- One phase of a transformer's 400 V side: 231 V at 6.6 V a turn, 361 A continuously, 9 kA for 2 s in a short.
- Datum: the core limb's axis. Neighbouring limbs stand 300 mm away along y.
- Inside is a pressboard sleeve of 85 mm radius, open toward +x.
- Outside is an insulating tube: two half circles of 107 mm radius about x = -5 and x = 13. A 6 mm oil gap to it must stay.
- Along y only 14 mm remains between the phases' outer windings, all of it needed as insulation.
- Two copper bars, 40 x 5 mm, join the winding over its height on the +x side, with inner faces at x = 81 and 106.
- Pressed rings bear on both ends, 380 mm apart.
- The 10 kV winding around it changes its effective height with the tap.
- Oil at up to 100 °C, circulating by itself. 1800 a year.

At 6.6 V a turn, 231 V takes 35 turns. I wind them from copper foil, 360 x 0.37 mm, with paper between. Foil lets the current shift up or down when the outer winding's height changes, which keeps the endwise thrust of a short low. It carries 361 / 133 mm² = 2.7 A/mm².

The paper runs 10 mm past both edges of the foil, which makes up the 380 mm and keeps bare copper away from the ends. The turns build up 16 mm, from 85 to 101 mm radius.

Oil must also reach the inside, so two crescent ducts, 5 mm at their widest, lie outside the first 13 turns. I put them only on the two x sides. Carried all round, they would take 10 of the 14 mm between phases.

Ducts and bars push the coil out along x. Its outside is therefore an oval about x = -5 and 13, which keeps the 6 mm gap to the tube even. Two slots take the bars.

The part in build123d (millimetres):

```python
"""LV coil."""

from functools import cache
from build123d import *

LIMB_PITCH = 300
LV_FOIL_W = 360
LV_INNER = 6
LV_BUILD = 16
LV_MARGIN = 10  # the 0.08 paper between turns runs this far past both edges of the foil, and board strips of the foil's thickness fill it out
LV_H = LV_FOIL_W + 2 * LV_MARGIN
LV_DUCT = 5
LV_DUCT_W = 160
START_BULGE = 3
FINISH_BULGE = 5
COIL_XS = (-LV_DUCT, START_BULGE + LV_DUCT + FINISH_BULGE)  # ducts and bars draw the coil out to these two centres; the tube outside shares them, so the oil gap to it is 6 all round
WRAP_R = 83
WRAP_T = 2
LV_R = WRAP_R + WRAP_T
LV_DUCT_R = LV_R + LV_INNER
BAR_W = 40
BAR_T = 5
START_X = 81
FINISH_X = 106


def oval(radius, first, last):
    """Two half circles about those places on the x axis."""
    with BuildSketch() as sketch:
        SlotCenterPoint(((first + last) / 2, 0), (last, 0), 2 * radius)
    return sketch.sketch


@cache
def make_lv_coil():
    with BuildPart() as coil:
        with BuildSketch():
            add(oval(LV_R + LV_BUILD, *COIL_XS))
            Circle(LV_R, mode=Mode.SUBTRACT)
        extrude(amount=LV_H / 2, both=True)
        with BuildSketch():  # the two ducts
            add(oval(LV_DUCT_R, -LV_DUCT, START_BULGE + LV_DUCT))
            Rectangle(LIMB_PITCH, LV_DUCT_W, mode=Mode.INTERSECT)
            add(oval(LV_DUCT_R, 0, START_BULGE), mode=Mode.SUBTRACT)
        extrude(amount=LV_H / 2, both=True, mode=Mode.SUBTRACT)
        with Locations((START_X + BAR_T / 2, 0), (FINISH_X + BAR_T / 2, 0)):  # the bars, joined across the foil's whole width
            Box(BAR_T, BAR_W, LV_H, mode=Mode.SUBTRACT)
    return coil.part


result = make_lv_coil()
```
